We need the small gear of a reel's fast pair. Measure from the face of its bearing, positive toward the spool.

The bearing is a 726 angular contact, 6 mm bore, from −6 to 0; it takes 1,190 N of brake thrust from this piece. The main gear has 91 teeth, module 0.5, 20°, profile shift −0.5, at 26.5 mm centres, and lies from 0.3 to 6.5 mm. The ratio is about 6.1.

A second, larger pinion, from 6.9 to 16.8 mm, must turn with this one and be centred by it. Its bore is 6.75 mm with flats 5.85 mm apart, and it brings the thrust. Beyond it lies a brake disc with a 6.7 mm hole up to 18.2 mm, also to be centred. A fixed shaft of 4.46 mm runs through everything and slides a little.

Torque 2.1 N m when winding, and up to 4.2 N m when it holds a fish. Greased, some salt. 1,500 a year.

15 teeth give 6.07 and fit the centres exactly: 0.5 × (15 + 91) / 2 = 26.5 mm. A profile shift of +0.5 matches the gear and thickens the small teeth at the root. The tooth force is about 550 N when winding and twice that at worst, so I use hardened 420 stainless.

The tooth root is 6.75 mm in diameter, and everything beside the teeth stays below it so that the hob runs out: a 5.99 mm journal on one side, and a 6.65 mm sleeve with flats 5.75 mm apart on the other. The teeth's end face rests on the bearing's inner ring and passes on the thrust. Their other face carries the second pinion.

The sleeve ends at 17.7 mm, far enough to centre the brake disc. A 4.5 mm bore runs on the fixed shaft. Journal and bore are ground after hardening, and the journal's wall is still 0.7 mm.

The part in CadQuery (millimetres):

```python
"""High pinion. The bearing's face, from which the brief measures, is at z = -14.5 here; +z is toward the spool."""

from math import acos, cos, degrees, pi, radians, sin, tan
import cadquery as cq

FLOOR_Z = -14.5
FIT = 0.05
SHAFT_STEM = 4.5
HIGH_PINION = (0.5, 15, 0.5)
PRESSURE, BACKLASH = 20, 0.05
PINION_SPLIT_Z = -7.6
SLEEVE_KEY = (6.7, 5.8)
SLEEVE_END_Z = 3.2
B726 = (6, 19, 6)
SLIP = 0.01


def polar(r, angle):
    return r * cos(radians(angle)), r * sin(radians(angle))


def double_d(d, flats, z0, z1, play=0):
    plane = cq.Workplane("XY", origin=(0, 0, z0))
    flat_sides = plane.rect(flats + play, 2 * d).extrude(z1 - z0)
    return plane.circle((d + play) / 2).extrude(z1 - z0).intersect(flat_sides)


def gear_d(module, teeth, shift):
    return module * (teeth + 2 + 2 * shift)


def gear(module, teeth, shift, z0, z1):
    """Involute teeth, the first on +x."""
    r, alpha = module * teeth / 2, radians(PRESSURE)
    base, tip = r * cos(alpha), gear_d(module, teeth, shift) / 2
    root = tip - 2.25 * module
    middle = (root + tip) / 2
    involute = lambda a: tan(a) - a
    half = lambda q: degrees((module * (pi / 2 + 2 * shift * tan(alpha)) - BACKLASH) / (2 * r) + involute(alpha) - involute(acos(min(base / q, 1))))

    pitch = 360 / teeth
    outline = cq.Workplane("XY", origin=(0, 0, z0)).moveTo(*polar(root, half(root) - pitch))
    for k in range(teeth):
        a = k * pitch
        outline = (
            outline.lineTo(*polar(root, a - half(root)))
            .threePointArc(polar(middle, a - half(middle)), polar(tip, a - half(tip)))
            .lineTo(*polar(tip, a + half(tip)))
            .threePointArc(polar(middle, a + half(middle)), polar(root, a + half(root)))
        )
    return outline.close().extrude(z1 - z0)


result = (
    cq.Workplane("XY", origin=(0, 0, FLOOR_Z))
    .circle((B726[0] - SLIP) / 2)
    .extrude(-(B726[2] - 0.2))
    .union(gear(*HIGH_PINION, FLOOR_Z, PINION_SPLIT_Z))
    .union(double_d(*SLEEVE_KEY, PINION_SPLIT_Z, SLEEVE_END_Z, -FIT))
    .copyWorkplane(cq.Workplane("XY", origin=(0, 0, SLEEVE_END_Z)))
    .hole(SHAFT_STEM)  # it runs on the spool shaft
)
```
